A locating pin on a robot gripper is lifted by an oval piston, which keeps the pin from turning. This is the tube that the piston runs in.

- Piston: for a bore of 30 x 48 mm with full round ends, 12 mm thick, travel 40 mm.
- A cover at each end enters the bore by 3 mm and stops the piston. Its O-ring lies on the barrel's end face, in a groove from 0.6 to 2.8 mm outside the bore's outline.
- Four M5 screws pull the covers together, at ±17 mm across the narrow side and ±30 mm along the wide one, outside the tube.
- The piston's rubber seal enters from an end.
- 6 bar; 100 a year.

An oval bore can't be turned, but it extrudes well, so I saw the barrel from 6063 profile and finish the bore. The length follows from the stack: 3 + 40 + 12 + 3 = 58 mm.

Unlike a round tube, an oval one bends under pressure. Taking the long side as a free beam of 48 mm, which is harsher than the truth, 6 bar gives about 41 MPa in a 5 mm wall. The same 5 mm covers the O-ring's groove with 2.2 mm to spare and leaves the corner screws 4.5 mm clear.

Each mouth has a 20 degree lead-in 1.5 mm long for the seal. It widens the bore by 0.55 mm, just less than the 0.6 mm where the groove begins, so the O-ring still lies on a whole face. The tube has no holes; air comes through the covers.

CAD program (CadQuery, mm):

```python
"""Flat barrel."""

import math
import cadquery as cq

SEAL_LEAD = (20, 1.5)  # angle and length of the cone by which a seal enters its bore
OVAL = (30, 48)
OVAL_WALL = 5
PIN_BARREL = -73
PIN_FOOT = -15


def lead_flare(length=SEAL_LEAD[1]):
    """How far a seal's lead-in widens a bore, on each side."""
    return length * math.tan(math.radians(SEAL_LEAD[0]))


def oval(grow, z):
    """The pin cylinder's bore, grown all round."""
    return (
        cq.Workplane("XY")
        .workplane(offset=z)
        .slot2D(OVAL[1] + 2 * grow, OVAL[0] + 2 * grow, 90)
    )


barrel = (
    oval(OVAL_WALL, 0)
    .extrude(PIN_FOOT - PIN_BARREL)
    .cut(oval(0, 0).extrude(PIN_FOOT - PIN_BARREL))
)
for z, way in ((0, 1), (PIN_FOOT - PIN_BARREL, -1)):
    barrel = barrel.cut(oval(lead_flare(), z).extrude(way * SEAL_LEAD[1], taper=SEAL_LEAD[0]))

result = barrel
```
